- Holds the worm drive that turns a robot's base. Two a year.
- Datum: the worm's axis, with distances along it from the motor's face.
- Motor: 35 mm square, 22 mm pilot, M3 threads on a 26 mm square.
- Bearings: 8 x 16 x 5 at 2 to 7 mm; 5 x 11 x 5 at 57 to 62 mm. Both are pressed in with the worm between them.
- Worm: 14 mm across its thread, which ends at 45 mm. Its set screw, at 11.5 mm, must stay reachable.
- Wheel: axis at 39 mm and 48.15 mm to the side, square to the worm; 86.3 mm across, 8 mm wide, centred on the worm's height.
- Mounting: a flat aluminium ceiling, 7 mm thick, 16.5 mm above the axis and recessed over the motor; it may be drilled.
- Room: a wall 17.8 mm away on the side opposite the wheel, a cover 18 mm below.
- Load: 214 N along the worm, either way. Dry, greased, indoors.

The shape wraps a barrel, a motor plate and a mounting block into one piece, which would take many set-ups to mill. At two a year I sinter it in nylon and machine only the bearing seats, 0.05 mm under size for a press, and the dowel holes.

The wheel's space is a bore of 88.5 mm, about 1.1 mm clear of the teeth all round. It passes the far bearing's seat with 2 mm of wall left, so that seat stays closed. A window 12 mm high lets the wheel reach the thread.

Behind the far bearing a 7 mm hole admits an anvil. It backs the inner ring while the worm is pressed in, so the balls don't take the force.

The motor plate is 6.5 mm thick. Four 8 mm ways run the length of the case to its screws. A 4 mm hole reaches the worm's set screw, once the motor has turned the screw to face it. The hole looks straight down, so it can be reached in the mounted case with the cover off. Pointed 48 degrees up, it would look into the corner of ceiling and wall, and a mounted case would hide the screw.

Three M3 screws hold the case to the ceiling. One clamps 24 mm of nylon; the two on the wall's side clamp 17 mm and cross a 7 mm gap, 2 mm outside the seat. About the seat's edge the one has a lever of 15.8 mm against their 2 mm each, so the case doesn't tip if all three are tightened by turns. Two 4 mm dowels keep the 214 N from shifting the mesh.

CAD program (CadQuery, mm):

```python
"""J1 case. The origin is the wheel's centre: x runs along the worm, away from the motor, y down from the ceiling, z from the worm to the wheel.
The motor's face lies at x = -39, and the worm's axis at y = 0, z = -48.15."""

from math import asin, cos, pi, sqrt
import cadquery as cq

PLINTH_H = 45
PLINTH_TOP = 7
J1_WHEEL_Z = 21.5
J1_CASE_SCREWS, J1_CASE_DOWELS = ((-20, -11.5), (6, -11.5), (29.5, 6.3)), ((-24, -2), (12, -4))  # along and beside the worm
J1_CASE_END, J1_CASE_GRIP, J1_DRIVER_WAY = 34, 24, 8
DOWEL_D = 4
WORM_D = 12
LEAD_ANGLE = asin(1 / WORM_D)
WORM_LEAD = pi / cos(LEAD_ANGLE)
J1_REACH = 39
J1_NOSE = 18
WORM_ROOM = 6.6
WINDOW_HALF, WINDOW_LIP = (6, 4.5), 1.5  # the wheel's window in a case: over the thread and over the nose, and the wall at its rear end
ANVIL_WAY = 7  # an anvil backs the far bearing's inner ring through it while worm and near bearing are pressed in
WORM_SCREW_AT = 11.5
J1_TEETH = 84
NEMA14 = dict(side=35, pitch=26, thread=3, plate=6.5)  # NEMA 14 face
NEMA_PILOT = 22
WORM_NEAR = (8, 16, 5)
WORM_FAR = (5, 11, 5)
PLASTIC_PRESS = 0.05  # of metal in plastic, to 25 mm
CLEAR = {2.2: 2.5, 2.5: 2.9, 2.9: 3.4, 3: 3.4, 4: 4.5, 5: 5.5, 6: 6.6}
WORM_TIP = WORM_D / 2 + 1
RUN_OUT = 0.8  # for the reamer, at the floor of the far seat
J1_CEILING, J1_DOWEL_BORE = J1_WHEEL_Z - PLINTH_H + PLINTH_TOP, 8

drop, ceiling = WORM_D / 2 + J1_TEETH * WORM_LEAD / pi / 2, J1_CEILING


def block(xs, ys, zs):
    return cq.Workplane(origin=(xs[0], ys[0], zs[0])).box(
        xs[1] - xs[0], ys[1] - ys[0], zs[1] - zs[0], centered=False
    )


def lathe(*corners):
    """An outline of (radius, distance from the motor's face), revolved about the worm's axis."""
    return (
        cq.Workplane("XZ", origin=(-J1_REACH, 0, -drop))
        .polyline([(along, radius) for radius, along in corners])
        .close()
        .revolve(360, (0, 0, 0), (1, 0, 0))
    )


def across(x):
    """The plane across the worm's axis at x."""
    return cq.Workplane("YZ", origin=(x, 0, -drop))


def level(y):
    """The plane parallel to the ceiling at y, centred on the worm's axis; -y of the part is its normal."""
    return cq.Workplane("XZ", origin=(0, y, -drop))


half, pitch = NEMA14["side"] / 2, NEMA14["pitch"]
plate_top = NEMA14["plate"] - J1_REACH
nose, waist = J1_REACH + J1_NOSE, J1_REACH + WORM_ROOM + 0.4
end, room = nose + WORM_FAR[2], J1_REACH + WORM_ROOM

# Motor plate and barrel.
case = block((-J1_REACH, plate_top), (-half, half), (-drop - half, -drop + half))
case = case.union(
    lathe((0, 0), (11, 0), (11, J1_REACH - 9), (9.2, waist), (7.8, waist + 2), (7.8, end + 2.5), (0, end + 2.5))
)
case = case.union(block((-J1_REACH, J1_CASE_END), (ceiling, 11), (-drop - half, -drop + 9.5)))
case = case.cut(block((-J1_REACH, J1_CASE_END), (-30, ceiling), (-drop - 20, -drop + 20)))
case = case.cut(block((plate_top, J1_CASE_END), (ceiling, ceiling + 7), (-drop - 20, -drop - 9.5)))
case = case.cut(cq.Workplane("XZ").circle((J1_TEETH + 4.5) / 2).extrude(20, both=True))

# Seats, the wheel's window, and room for worm, screws and driver.
near = 2 + WORM_NEAR[2]
wide, far = (WORM_NEAR[1] - PLASTIC_PRESS) / 2, (WORM_FAR[1] - PLASTIC_PRESS) / 2
case = case.cut(
    lathe(
        (0, 0), (NEMA_PILOT / 2 + 0.5, 0), (NEMA_PILOT / 2 + 0.1, 0.4), (NEMA_PILOT / 2 + 0.1, 2.2),
        (wide + 0.3, 2.2), (wide, 2.5), (wide, near),
        (WORM_TIP + 0.5, near), (WORM_TIP + 0.5, room),
        (far + 0.4, room), (far + 0.4, nose - 0.4), (far, nose), (far, end - RUN_OUT),
        (far + 0.3, end - RUN_OUT), (far + 0.3, end),
        (4.3, end), (4.3, end + 3), (0, end + 3),
    )
)
lip = -sqrt((J1_TEETH / 2 + 2) ** 2 - (drop - WORM_TIP - 0.5 - WINDOW_LIP) ** 2)
for window, front in zip(WINDOW_HALF, (room, nose - 0.4)):
    case = case.cut(block((lip, front - J1_REACH), (-window, window), (-drop, -drop + WORM_D)))
case = case.cut(
    across(-J1_REACH).rarray(pitch, pitch, 2, 2).circle(CLEAR[NEMA14["thread"]] / 2).extrude(NEMA14["plate"])
)
case = case.cut(
    across(plate_top).rarray(pitch, pitch, 2, 2).circle(J1_DRIVER_WAY / 2).extrude(J1_CASE_END - plate_top)
)
case = case.cut(level(0).center(WORM_SCREW_AT - J1_REACH, 0).circle(2).extrude(-30))  # the set screw's hole, down to the cover
case = case.cut(across(J1_NOSE).circle(ANVIL_WAY / 2).extrude(J1_CASE_END - J1_NOSE))

# Case screws and dowels
heads = ceiling + J1_CASE_GRIP
case = case.cut(level(heads).pushPoints(J1_CASE_SCREWS).circle(CLEAR[3] / 2).extrude(J1_CASE_GRIP))
case = case.cut(level(heads).pushPoints(J1_CASE_SCREWS).circle(3.1).extrude(-10))
x, z = J1_CASE_SCREWS[-1]  # this recess is open to the corner
case = case.cut(block((x - 3.1, x + 10), (heads, heads + 10), (z - drop - 3.1, z - drop + 10)))
case = case.cut(
    level(ceiling).pushPoints(J1_CASE_DOWELS).circle((DOWEL_D - PLASTIC_PRESS) / 2).extrude(-J1_DOWEL_BORE)
)

result = case
```
